- Interrupts two light gates so that a motor's turns can be counted, with direction. At least 5 counts a turn are needed.
- Shaft: 2 mm, knurled to 2.2 at its end, standing 10 mm out of the motor. The vane must not stand past it.
- Gates: their slots are 2.4 mm wide, centred 6.5 mm from the motor. They are open from 7.5 to 11.3 mm from the shaft's axis.
- The two beams are 30 degrees apart and must switch a quarter of a period apart.
- The surrounding cup has a bore of 22.4 mm.
- Turns at up to 9,600 rpm, both ways, with no load but its own inertia.
- Dry indoor air. 2,000 a year.

Beams 30 degrees apart, a quarter period apart, mean a period of 120 degrees: three blades, each 60 degrees wide, with equal gaps. Two gates then give 12 counts a turn.

The blades reach a radius of 9.8 mm. That is about 2 mm into the slots, at least 1.5 mm short of their floor and 1.4 mm clear of the cup. Between the blades the disc stops at 6 mm, below the gates' legs. At 1 mm thick it has 0.7 mm on each side in the slot.

I mould it in acetal, which is tough enough to be pressed over a knurl. It is coloured with carbon black, because natural acetal 1 mm thick lets some of the gates' infrared light through. The bore is 1.96 mm, with a chamfer on the motor's side to start it. A hub 5 mm across runs 3 mm back from the disc, so that it ends flush with the shaft when the blades are in the middle of the slots.

CAD program (CadQuery, mm):

```python
"""Encoder vane. Three blades and two gates give 12 counts a motor turn.

z = 0 is the middle of the blades, 6.5 mm from the motor, which lies toward +z.
"""

from math import cos, radians, sin
import cadquery as cq

VANE_R, VANE_T, VANE_ROOT, VANE_BLADES, VANE_HUB, VANE_HUB_L, VANE_BORE = 9.8, 1, 6, 3, 5, 3, 1.96  # pressed on flush with the shaft's end

half = radians(90 / VANE_BLADES)
x, y = VANE_R * cos(half), VANE_R * sin(half)
blade = (
    cq.Workplane("XY", origin=(0, 0, -VANE_T / 2))
    .lineTo(x, -y)
    .threePointArc((VANE_R, 0), (x, y))
    .close()
    .extrude(VANE_T)
)

vane = cq.Workplane("XY", origin=(0, 0, -VANE_T / 2)).circle(VANE_ROOT).extrude(VANE_T)
for i in range(VANE_BLADES):
    vane = vane.union(blade.rotate((0, 0, 0), (0, 0, 1), 90 + i * 360 / VANE_BLADES))

hub = cq.Workplane("XY", origin=(0, 0, -VANE_T / 2)).circle(VANE_HUB / 2).extrude(-VANE_HUB_L)
vane = (
    vane.union(hub)
    .faces(">Z")
    .workplane(origin=(0, 0, 0))
    .hole(VANE_BORE)
    .faces(">Z")
    .edges("%CIRCLE")
    .edges(cq.selectors.RadiusNthSelector(0))
    .chamfer(0.3)
)

result = vane
```
